This is the male half of a quick release, from which a drone's camera gimbal hangs.

Datum: the pan motor's top face, z up, on the pan axis.
- Motor: 69 mm in diameter, four M3 threads on a 44 mm circle.
- A slip ring, 15.5 mm in diameter and 29 mm long, stands at z = 2. Its 8.8 mm shaft reaches down into the motor. A 1.6 mm lead from the motor must pass up beside it.
- Socket: 30 mm bore from z = 28 to 50. At z = 35 a fixed 3 mm pin crosses it at y = 14.5, a sprung 4 mm catch enters from −x as far as x = −12, and a thumb screw presses from −y.
- A contact block, 21.8 mm in diameter and 6 mm deep, sits in the top. The contacts fit in one orientation only.
- Load: about 4 kg, with jolts of 3 g.
- Yearly need: 40.

Nearly every surface shares the pan axis, so the part is turned from 6061-T6 bar. A 56 mm flange, 6 mm thick, is screwed to the motor. Above it a 29.85 mm shank fills the socket with 0.15 mm of play, which the thumb screw takes up.

A flat at y = 12.85 clears the fixed pin by 0.15 mm, so the spigot enters one way only. The top 5 mm are coned to push the catch back. It then springs into a 4.1 mm hole at z = 35. The catch reaches 2.9 mm into the 3.9 mm wall there. A 3 g jolt on 4 kg is about 120 N, or 10 MPa on that depth.

Inside, the slip ring stands on a 2 mm ledge in a 15.7 mm seat, which leaves room for a soft bond. A broached keyway, 4 mm wide, takes the motor's lead past it. From z = 20 the bore widens to 22 mm for the contact block and the wires.

The model, in CadQuery:

```python
"""Release spigot. Its coned top pushes the catch back; its flat passes the socket's pin. The slip ring stands on a ledge in its bore."""

import cadquery as cq

CLEAR = {3: 3.4, 4: 4.5, 5: 5.5, 6.35: 6.6}
BOND = 0.2  # play of a glued seat
LEAD_IN = 0.4
GIMBAL_MOTOR = dict(d=69, h=28, stator=62, stack=10, base=6.5, shaft=20, bore=9, bearing=(32, 7), seat=0, slots=24, mount=(3, 44), drive=(3, 44))  # on two 6804
SPRING_PIN_D = 3
GIMBAL_Z = 528
HUB_Z = 190
PAN_BLOCK_T = 8
PAN_TOP = HUB_Z + PAN_BLOCK_T + GIMBAL_MOTOR["h"]
DAMPER_Z = 804
RELEASE_D = 30
RELEASE_PLAY = 0.15
RELEASE_BORE = 22
RELEASE_FLANGE = 6
SOCKET_H = 22
COLUMN_D = 56
RELEASE_RAMP = 3
RELEASE_RAMP_L = 5
RELEASE_KEY = 14.5
KEY_PLAY = 0.15
RELEASE_SCREW_Z = 7
RELEASE_L = DAMPER_Z - GIMBAL_Z - PAN_TOP
SLIP_D = 15.5
SLIP_LEDGE, SLIP_LEDGE_BORE, SLIP_SEAT = 2, 12, 20
LEAD_WAY_W, LEAD_WAY_TO = 4, 10.5  # a keyway takes the pan motor's lead up past the capsule
INDEX_PLUNGER_PIN = 4  # pin diameter, hardened, -0.02 to -0.05
CATCH_HOLE = INDEX_PLUNGER_PIN + 0.1
ROOT_R = 0.8  # fillet between flange and spigot

RELEASE_R, RELEASE_FLAT = (RELEASE_D - RELEASE_PLAY) / 2, RELEASE_KEY - SPRING_PIN_D / 2 - KEY_PLAY

r, hole, mouth = RELEASE_R, RELEASE_BORE / 2, RELEASE_L - SOCKET_H
seat, ledge = (SLIP_D + BOND) / 2, SLIP_LEDGE_BORE / 2

spigot = (
    cq.Workplane("XZ")
    .moveTo(ledge, 0)
    .lineTo(COLUMN_D / 2, 0)
    .lineTo(COLUMN_D / 2, RELEASE_FLANGE)
    .lineTo(r + ROOT_R, RELEASE_FLANGE)
    .tangentArcPoint((r, RELEASE_FLANGE + ROOT_R), relative=False)
    .lineTo(r, RELEASE_L - RELEASE_RAMP_L)
    .lineTo(r - RELEASE_RAMP, RELEASE_L)
    .lineTo(hole, RELEASE_L)
    .lineTo(hole, SLIP_SEAT)
    .lineTo(seat + LEAD_IN, SLIP_SEAT)
    .lineTo(seat, SLIP_SEAT - LEAD_IN)
    .lineTo(seat, SLIP_LEDGE)
    .lineTo(ledge, SLIP_LEDGE)
    .close()
    .revolve(360, (0, 0, 0), (0, 1, 0))
)

lead_way = cq.Workplane("XY").box(LEAD_WAY_TO, LEAD_WAY_W, SLIP_SEAT, centered=(False, True, False))
flat = cq.Workplane("XY", origin=(0, RELEASE_FLAT, mouth)).box(RELEASE_D, r, SOCKET_H, centered=(True, False, False))
screws = (
    cq.Workplane("XY")
    .polarArray(GIMBAL_MOTOR["mount"][1] / 2, 45, 360, 4)
    .circle(CLEAR[3] / 2)
    .extrude(RELEASE_FLANGE)
)
catch = cq.Workplane("YZ", origin=(-r, 0, mouth + RELEASE_SCREW_Z)).circle(CATCH_HOLE / 2).extrude(r)

result = spigot.cut(lead_way).cut(flat).cut(screws).cut(catch)
```
